Leads air from a robot's dust filter up and over to the eye of its fan. Datum: robot's centre on the floor; x across, y rearward, z up.

- Filter: in a wall at y 60, x ±42, z 46 to 71. The wall slides upward past this piece at each emptying; a foam seal needs about 4 mm between them.
- Fan: casing 69 mm across round (0, 111), top at z 67; eye 30 mm, with a 1.5 mm foam ring on it.
- Over everything: a flat deck, underside z 80, put on from above later.
- Two posts at (±38, 70.2), tops at z 40, for 2.9 mm screws driven from above.
- Other units stand at x ±38 from y 95 on.
- Up to 5.5 kPa below the room's pressure. Fine dust, no water.
- 50,000 a year.

There is room for a deep box only in front of the fan, and for a flat channel above it. So the duct is both: a box from y 64 to 76.3, down to z 40, and a channel from z 68 up that runs over the fan.

The deck serves as its roof. The duct is an open tray that ends at z 78.3, and a foam strip fills the last 1.7 mm. That saves a lid and a joint, and lets the screws be driven straight down through the open top.

Under the deck the channel is 10 mm high and 62 mm wide inside, 620 mm², close to the eye's 707 mm². Its floor at z 68 squeezes the fan's foam ring by 0.5 mm.

It is moulded in ABS with 2 mm walls, since loads are small and the air is cool. Both levels narrow downward with 0.6° of draft, so one core draws upward. Only the mouth, 80 × 21 mm, needs a slide.

The part in FreeCAD (millimetres):

```python
"""Fan duct."""

import math
import FreeCAD as App
import Part
from FreeCAD import Vector

SIDES = (-1, 1)  # left, right
WALL = 2
DRAFT = 0.6  # degrees, on moulded walls
CORNER_R, THIN_CORNER_R = 1, 0.8  # inside corners of mouldings, about half their wall


def both(*places):
    return [(side * x, y) for x, y in places for side in SIDES]


BIG = dict(d=2.9, head=5.5, high=2.4, pilot=2.3, clear=3.2, coarse=3.6, boss=6, spigot=4.8)
FILTER = (-42, 42, 46, 71)
FAN = (0, 111)
FAN_EYE_D = 30
PLENUM, PLENUM_Z, DUCT_Z, DUCT_TOP, DUCT_POSTS = (-47, 47, 64, 76.3), 40, 68, 78.3, both((38, 70.2))


def rect(x0, x1, y0, y1):
    return [(x0, y0), (x1, y0), (x1, y1), (x0, y1)]


def shape(corners, radius, inset=0, z=0, narrowing=0):
    """A counterclockwise polygon with round corners, drawn in by inset, then narrowed with its arcs kept concentric."""
    points = [Vector(x, y, z) for x, y in corners]
    arcs = []
    for i, point in enumerate(points):
        u = (point - points[i - 1]).normalize()
        v = (points[(i + 1) % len(points)] - point).normalize()
        n1, n2 = Vector(-u.y, u.x, 0), Vector(-v.y, v.x, 0)
        inward = (n1 + n2) * (1 / (1 + n1.dot(n2)))
        turn = 1 if u.cross(v).z > 0 else -1
        r = radius - turn * narrowing
        corner = point + inward * (inset + narrowing)
        length = r * math.tan(u.getAngle(v) / 2)
        middle = corner + inward * (turn * r * (1 - 1 / inward.Length))
        arcs.append((corner - u * length, middle, corner + v * length))
    edges = []
    for i, (start, middle, end) in enumerate(arcs):
        edges.append(Part.Arc(start, middle, end).toShape())
        edges.append(Part.LineSegment(end, arcs[(i + 1) % len(arcs)][0]).toShape())
    return Part.Wire(edges)


def drafted(corners, radius, z0, z1, inset=0):
    """An outline extruded from z0 to z1, narrowing on its way by the draft."""
    narrowing = abs(z1 - z0) * math.tan(math.radians(DRAFT))
    return Part.makeLoft([shape(corners, radius, inset, z0), shape(corners, radius, inset, z1, narrowing)], True, True)


def rounded(solid, z, radius):
    """A solid with its edges at height z rounded; taken away, it leaves a floor with round corners."""
    edges = [e for e in solid.Edges if all(abs(v.Z - z) < 0.01 for v in e.Vertexes)]
    return solid.makeFillet(radius, edges)


def cored(corners, outline_radius, mouth, floor, inset, radius=CORNER_R):
    return rounded(drafted(corners, outline_radius, mouth, floor, inset), floor, radius)


def disc(d, place, z0, z1):
    return Part.makeCylinder(d / 2, z1 - z0, Vector(place[0], place[1], z0))


def duct_outline():
    x0, x1, y0, y1 = PLENUM
    return [(x0, y0), (x1, y0), (x1, y1), (33, y1), (33, 122), (20, 134), (-20, 134), (-33, 122), (-33, y1), (x0, y1)]


def duct_mouth():
    y0, y1 = 50, PLENUM[2] + 2.6
    face = Part.Face(shape(rect(*FILTER), 3 - 2, inset=2))
    face.rotate(Vector(0, 0, 0), Vector(1, 0, 0), 90)
    face.translate(Vector(0, y0, 0))
    return face.extrude(Vector(0, y1 - y0, 0))


wall, step = WALL, (DUCT_TOP - DUCT_Z) * math.tan(math.radians(DRAFT)) + 0.05
duct = drafted(duct_outline(), 2.5, DUCT_TOP, DUCT_Z)
duct = duct.fuse(drafted(rect(*PLENUM), 2.8 - step, DUCT_Z, PLENUM_Z, step)).removeSplitter()
duct = duct.cut(cored(duct_outline(), 2.5 - wall / 2, DUCT_TOP, DUCT_Z + wall, wall))
duct = duct.cut(cored(rect(*PLENUM), 3.5 - wall - step, DUCT_Z + wall + CORNER_R, PLENUM_Z + wall, wall + step, THIN_CORNER_R))
duct = duct.cut(disc(FAN_EYE_D, FAN, DUCT_Z, DUCT_Z + wall))
for place in DUCT_POSTS:
    duct = duct.cut(disc(BIG["clear"], place, PLENUM_Z, PLENUM_Z + wall))
duct = duct.cut(duct_mouth())

result = duct.removeSplitter()
Part.show(result)
```
